This piece closes either end of the electrics box at the back of the mower; 600 a year.

Datum is the box's lower front corner, seen from the end. The box is 166 mm deep. The lid's underside is level at 208 mm height as far as 68 mm back, then slopes down to 141 mm at the rear. Foam tape, 3 mm thick, sticks to the lid and should be squeezed to 2 mm. Floor, front and rear are one bent sheet, 2 mm thick, that meets this piece edge-on and stays joined to it.

An 80 mm fan sits inside one end, its centre 47 mm back and 88 mm up, with four M4 screws on a 71.5 mm square; the other end has a vent with the same guards. Two M6 screws hold the lid at each end, 21 and 49 mm back and 176 mm up. Two 11.5 kg batteries ride inside, over rough ground and in rain.

The end is a flat plate with the box's profile, laser cut from 3 mm S235 with all its holes. Flat, with every hole right through, it can be turned over, so one piece serves both ends, fan and vent alike.

The tape is to be 2 mm thick when squeezed, so the upper edge runs 2 mm under the lid: 206 mm high at the front, then down the slope to about 139 mm at the rear. The lower corners have a 2 mm radius, and the upper ones are eased so that they don't cut the tape.

The air opening is 76 mm across for the 80 mm fan, with 4.5 mm holes for its screws. The lid's screws get 6.6 mm holes, which leave 0.3 mm of play each way. The tape gives by 1 mm, so the lid has to be pressed down until the holes line up before its screws go in. The plate is welded to the bent sheet, which makes the box stiff under the batteries, and is powder coated with it.

CAD program (FreeCAD, mm):

```python
"""Box end, centred on x = 0; y runs to the rear and z up. The datum, the box's lower front corner, is at y = 401, z = 245."""

from math import atan2, degrees, radians, tan

import FreeCAD as App
import Part
from FreeCAD import Vector

SIDES = (1, -1)  # both ways from the fan's centre
CLEAR = {3: 3.2, 4: 4.5, 6: 6.6, 8: 9, 10: 11, 12: 13}
FRAME_REAR = 395
BOX_POST_T = 6
BOX_FRONT = FRAME_REAR + BOX_POST_T
BOX_REAR = 567
BOX_FLOOR = 245
BOX_TOP = 453
BOX_RIDGE = 469
BOX_EAVE = 386
BOX_BEND = 2
BOX_END_T = 3
SEAL_GAP = 2
SLOPE = degrees(atan2(BOX_TOP - BOX_EAVE, BOX_REAR - BOX_RIDGE))
LID_SCREWS = [(422, 421), (450, 421)]
FAN_AT = (448, 333)
FAN_HOLE = 76
FAN_PITCH = 71.5
FAN_BOLTS = [(a * FAN_PITCH / 2, b * FAN_PITCH / 2) for a in SIDES for b in SIDES]


def outline(*corners):
    """A polygon, BOX_END_T thick about x = 0; the third number rounds each corner."""
    points = [Vector(-BOX_END_T / 2, y, z) for y, z, _ in corners]
    plate = Part.Face(Part.makePolygon(points + points[:1])).extrude(Vector(BOX_END_T, 0, 0))
    for y, z, radius in corners:
        edges = [e for e in plate.Edges if e.CenterOfMass.distanceToPoint(Vector(0, y, z)) < 0.001]
        plate = plate.makeFillet(radius, edges)
    return plate


def roof(rise, front, rear):
    """The rear end, ridge and front end of a line that runs so far above the lid's underside."""
    ridge = (BOX_RIDGE + rise * tan(radians(SLOPE / 2)), BOX_TOP + rise)
    return [(rear, ridge[1] - (rear - ridge[0]) * tan(radians(SLOPE))), ridge, (front, ridge[1])]


def hole(y, z, diameter):
    """A cutter through the plate, along x."""
    return Part.makeCylinder(diameter / 2, BOX_END_T + 2, Vector(-BOX_END_T / 2 - 1, y, z), Vector(1, 0, 0))


eave, ridge, front = roof(-SEAL_GAP, BOX_FRONT, BOX_REAR)
part = outline((BOX_FRONT, BOX_FLOOR, BOX_BEND), (BOX_REAR, BOX_FLOOR, BOX_BEND), (*eave, 1), (*ridge, 4), (*front, 1))

holes = [hole(y, z, CLEAR[6]) for y, z in LID_SCREWS]
holes.append(hole(*FAN_AT, FAN_HOLE))
holes += [hole(FAN_AT[0] + y, FAN_AT[1] + z, CLEAR[4]) for y, z in FAN_BOLTS]

result = part.cut(holes)
Part.show(result)
```
